In a telescopic server rail, a small lock catch swings 12° on this pin, which stands on the web of the intermediate member. The web is 1.5 mm thick with a 3.1 mm hole; the catch is a 1.5 mm plate with a 4.15 mm bore, whose near face must run 3.1 mm off the web, held on by a standard 3.2 mm retaining clip (DIN 6799). The next member's web is 9.6 mm away on the catch's side and 2.8 mm on the other, and the catch may press across the pin with 310 N; 200,000 a year, in a dry room.

The catch needs a fixed height, a bearing and a seat for its clip, and a headed pin gives all three. It is cold-heading steel C10C, zinc plated, with a rolled clip groove.

A collar 7 mm in diameter and 3 high sets the distance from the web; the remaining 0.1 mm is end play. The journal is 4 mm, and the groove begins 1.7 mm above the collar, so the 1.5 mm plate stays free. The pin ends 6.6 mm above the web, well short of the next member.

On the other side a 3 mm tail is upset to a head 4.8 by 0.75 mm, inside the 2.8 mm gap. The wide collar also keeps the pin upright: 310 N acting 3.85 mm up, levered over the collar's 3.5 mm radius, pulls on the tail with 341 N, or 48 MPa.

CAD program (OpenSCAD, mm):

```openscad
// Catch pivot.

$fn = 96;

T = 1.5;
RIVET = 3;
PLATE_T = 1.5;
// pivots
JOURNAL = 4;
COLLAR = 7;
CLIP_GROOVE = 3.2;
CLIP_T = 0.6;
END_PLAY = 0.1;
CATCH_COLLAR = 3;

collar = CATCH_COLLAR;
head = 4.8;
high = 0.75;

r = JOURNAL / 2;
groove = collar + PLATE_T + 2 * END_PLAY;

// Quarter arc about [x, y] from angle a, or a sharp corner when the fillet is 0
function corner(x, y, fillet, a) =
    fillet == 0
        ? [[x, y]]
        : [for (i = [0 : $fn / 4])
            let (t = a + i * 360 / $fn)
            [x + fillet * cos(t), y + fillet * sin(t)]];

// Half section of a disc, with its rims rounded
module half_disc(radius, height, bottom = 0, top = 0) {
    polygon(concat(
        [[0, 0]],
        corner(radius - bottom, bottom, bottom, -90),
        corner(radius - top, height - top, top, 0),
        [[0, height]]
    ));
}

module rivet() {
    translate([0, -T]) half_disc(RIVET / 2, T);
    translate([0, -T - high]) half_disc(head / 2, high, bottom = 0.3);
}

module seat() {
    translate([CLIP_GROOVE / 2, groove])
        square([(COLLAR - CLIP_GROOVE) / 2, CLIP_T + 0.05]);
}

module journal() {
    difference() {
        translate([0, collar])
            half_disc(r, groove + 1.9 - collar, top = 0.4);
        seat();
    }
}

rotate_extrude()
    union() {
        half_disc(COLLAR / 2, collar, bottom = 0.2, top = 0.2);
        rivet();
        journal();
    }
```
